- The removable roof lid over a robot's electronics. It must shed rain and stand years of sun.
- Datum: the lid's rim and the middle of the opening; x across, y along.
- The rim rests on foam tape on a flat aluminium roof.
- Two upstands at front and rear lean inward by 5 degrees. Their outer faces are at y = ±301, 11 mm up, and they end 17 mm up. Each takes two 4.2 mm tapping screws at x = ±355, 11 mm up.
- Four screw heads on the roof must be covered: at (±372, ±235), 17.5 mm across and 3.5 mm above the rim.
- Room: side covers begin at x = ±398, and the flat roof ends at y = ±320.
- Nobody stands on it.
- 30 a year, with little money for tooling.

Thirty lids a year do not pay for an injection mould. Vacuum forming needs one simple mould, and ASA sheet holds its colour and toughness in the sun.

The screw heads and the side covers fix the length between them. At 780 mm, the skirt passes outside the heads and stays 8 mm inside the covers. The width is 612 mm, which gives the skirt 1 mm of play over each upstand, and about 0.8 mm at the upstand's top edge. At 610 mm it would have none: 11 mm up, its inner faces and their outer faces would both be at y = ±301, and their top edges would cut about 0.2 mm into the radius above. A formed sheet of this width can stray by 1 mm, or 0.5 mm a side, and on a 5 degree wall each 0.1 mm too tight holds the rim 1.1 mm higher off its tape.

The skirt is 22 mm high and leans in by 5 degrees, which lets the lid off the mould and matches the upstands. Above it the sides slope in to a flat top 60 mm up. The slopes run off water and stiffen the 3 mm wall, and 10 mm outside radii keep the sheet from thinning at the edges. After trimming, four level slots, 4.5 mm high and 7.5 mm long, are routed through the skirt, where no water stands.

Round holes are too tight for a lid in the sun. ASA grows by about 0.095 mm per metre and degree and the aluminium roof by 0.023, so 50 degrees of warming moves each slot 355 x 0.000072 x 50 = 1.3 mm past its screw. In a round 4.5 mm hole the screw would have 0.15 mm of play, and the lid would bow, or crack at the holes. The slots give it (7.5 - 4.2) / 2 = 1.65 mm either way. 12 mm washers cover them, and the screws are only just tight, so that the skirt can slide.

The part in build123d (millimetres):

```python
"""Lid."""

import math
from build123d import *

X = Vector(1, 0, 0)
SIDES = (1, -1)
CUT = Mode.SUBTRACT
CLEAR = {3: 3.4, 4: 4.5, 5: 5.5, 6: 6.6, 8: 9, 10: 11, 12: 12.5, 16: 16.5}
SEAL_GAP = 2


def polar(radius, angle, centre=(0, 0)):
    return centre[0] + radius * math.cos(math.radians(angle)), centre[1] + radius * math.sin(math.radians(angle))


SKIN = 2
ROOF_Z = 1015
LID, LID_TOP, LID_SKIRT, LID_H, LID_T, LID_DRAFT = (390, 306), (280, 206), 22, 60, 3, 5
LID_Z = ROOF_Z + SKIN + SEAL_GAP
LID_SCREW_X = 355
LID_SCREW_H = 11
LID_SLOT = 7.5  # in the sun the lid outgrows the roof


def outline(*corners):
    """A sketch through corners (x, y) or (x, y, radius)."""
    with BuildSketch() as sketch:
        Polygon(*[c[:2] for c in corners], align=None)
        for x, y, radius in [c for c in corners if len(c) > 2]:
            fillet(sketch.vertices().sort_by_distance((x, y, 0))[0], radius)
    return sketch.sketch


def oblong(x, y, radius=0, centre=(0, 0)):
    """A rectangle of half sizes x and y."""
    return outline(*[(centre[0] + i * x, centre[1] + j * y, radius)[:3 if radius else 2] for i, j in ((1, 1), (-1, 1), (-1, -1), (1, -1))])


def pad(sketch, start, end, plane=Plane.XY, mode=Mode.ADD):
    extrude(plane.offset(start) * sketch, end - start, dir=plane.z_dir, mode=mode)


def dome(rows, radius, wall=0):
    """A formed shape through rows (half length, half width, corner radius, z), open at the first row; with wall, its room."""
    slopes = [[(b[k] - a[k]) / abs(b[3] - a[3]) for k in (0, 1)] for a, b in zip(rows, rows[1:])]
    up = math.copysign(1, rows[-1][3] - rows[0][3])
    shifts = [(0, [wall * math.hypot(1, s) for s in slopes[0]])]
    for below, above in zip(slopes, slopes[1:]):
        drop = wall * (math.hypot(1, above[0]) - math.hypot(1, below[0])) / (below[0] - above[0])
        shifts.append((drop, [wall * math.hypot(1, s) + s * drop for s in below]))
    shifts.append((wall, [wall * (math.hypot(1, s) + s) for s in slopes[-1]]))
    with BuildPart(mode=Mode.PRIVATE) as body:
        loft([Plane.XY.offset(z - up * drop) * oblong(x - dx, y - dy, r - dx) for (x, y, r, z), (drop, (dx, dy)) in zip(rows, shifts)], ruled=True)
        hollows = [above[0] > below[0] for below, above in zip(slopes, slopes[1:])] + [False]
        for (*_, z), (drop, _), is_hollow in zip(rows[1:], shifts[1:], hollows):
            fillet([e for e in body.edges() if all(abs(v.Z - z + up * drop) < 1e-3 for v in e.vertices())], radius + wall if is_hollow else radius - wall)
    return body.part


LID_WALL = Plane((0, LID[1] - LID_SCREW_H * math.tan(math.radians(LID_DRAFT)), LID_Z + LID_SCREW_H), -X, (0, *polar(1, LID_DRAFT)))
LID_LEAN = LID_SKIRT * math.tan(math.radians(LID_DRAFT))
LID_ROWS = [(*LID, 14, 0), (LID[0] - LID_LEAN, LID[1] - LID_LEAN, 14 - LID_LEAN, LID_SKIRT), (*LID_TOP, 14, LID_H)], 10

with BuildPart() as lid:
    add(dome(*LID_ROWS))
    add(dome(*LID_ROWS, LID_T), mode=CUT)
    for angle in (0, 180):
        wall = Plane(Rot(0, 0, angle) * Pos(0, 0, -LID_Z) * LID_WALL.location)
        with BuildSketch() as slots:
            with Locations(*[(side * LID_SCREW_X, 0) for side in SIDES]):
                SlotOverall(LID_SLOT, CLEAR[4])
        pad(slots.sketch, -6, 6, wall, CUT)

result = lid.part
```
